- Holds up the free end of a thin rail that carries a 0.2 kg model rover.
- Upper point (datum): a level blind hole in a nylon bracket, 1.7 mm in diameter and 7 mm deep.
- Lower point: a level 1.8 mm hole through the rail's 1 mm web, 105 mm further out and 88.7 mm lower.
- Both holes open in the same vertical plane, and the part lies outside it.
- Behind the web, 1 mm away, the rover's wheels roll past. They must not touch it.
- It should look like a slender rod. Glue is allowed at both ends.
- Indoors. Six a year.

Even with the whole rover on one rail, the pull is small: 2 N at 40° to the level gives 2 / sin 40° = 3 N. Looks and fit decide. It is one 1.5 mm stainless wire with both ends bent to the same side, so the hooks take the pull. A small fork glued over the lower one keeps it in its hole.

The hooks are 137.5 mm apart, the straight distance between the holes. They are bent to a 2.5 mm radius, and the wire lies 3 mm outside the holes' plane. The bends therefore end 0.5 mm before the holes and only straight wire enters.

The upper hook is 7 mm long and goes 4 mm into the nylon, where it is glued. The lower is 4.3 mm. It passes the 1 mm web and shows 0.3 mm behind it, which leaves 0.7 mm to the wheels. Stainless wire needs no paint, which would chip at the hooks.

The model, in FreeCAD:

```python
"""Rail stay, drawn lying along x with both hooks toward +y.

The origin is where the centre lines of wire and upper hook meet, 3 mm outside the mouth of the upper hole.
RAIL_STAY places the two holes, upper first, in the whole model: outward, then up.
"""

import math

import FreeCAD as App
import Part
from FreeCAD import Vector

STAY_D, STAY_HOOK, STAY_BEND = 1.5, 7, 2.5
RAIL_Z = 79
RAIL_T = 1
RAIL_HOLE_UP = 7.3
RAIL_STAY, RAIL_STAY_OFF = ((169, 175), (274, RAIL_Z + RAIL_HOLE_UP)), 3
RAIL_HOOK = RAIL_STAY_OFF + RAIL_T + 0.3  # passes right through the web, and stays clear of the wheels


def stay_length(ends):
    return round((Vector(*ends[1], 0) - Vector(*ends[0], 0)).Length, 1)


ends = RAIL_STAY
end_hook = RAIL_HOOK

length = stay_length(ends)
mid = STAY_BEND * (1 - math.sqrt(0.5))  # middle of a bend, in from both centre lines
start = Vector(0, STAY_HOOK, 0)
path = Part.Wire([
    Part.LineSegment(start, Vector(0, STAY_BEND, 0)).toShape(),
    Part.Arc(Vector(0, STAY_BEND, 0), Vector(mid, mid, 0), Vector(STAY_BEND, 0, 0)).toShape(),
    Part.LineSegment(Vector(STAY_BEND, 0, 0), Vector(length - STAY_BEND, 0, 0)).toShape(),
    Part.Arc(
        Vector(length - STAY_BEND, 0, 0), Vector(length - mid, mid, 0), Vector(length, STAY_BEND, 0)
    ).toShape(),
    Part.LineSegment(Vector(length, STAY_BEND, 0), Vector(length, end_hook, 0)).toShape(),
])
profile = Part.Wire([Part.Circle(start, Vector(0, -1, 0), STAY_D / 2).toShape()])
wire = path.makePipeShell([profile], True, False)

result = wire
Part.show(result)
```
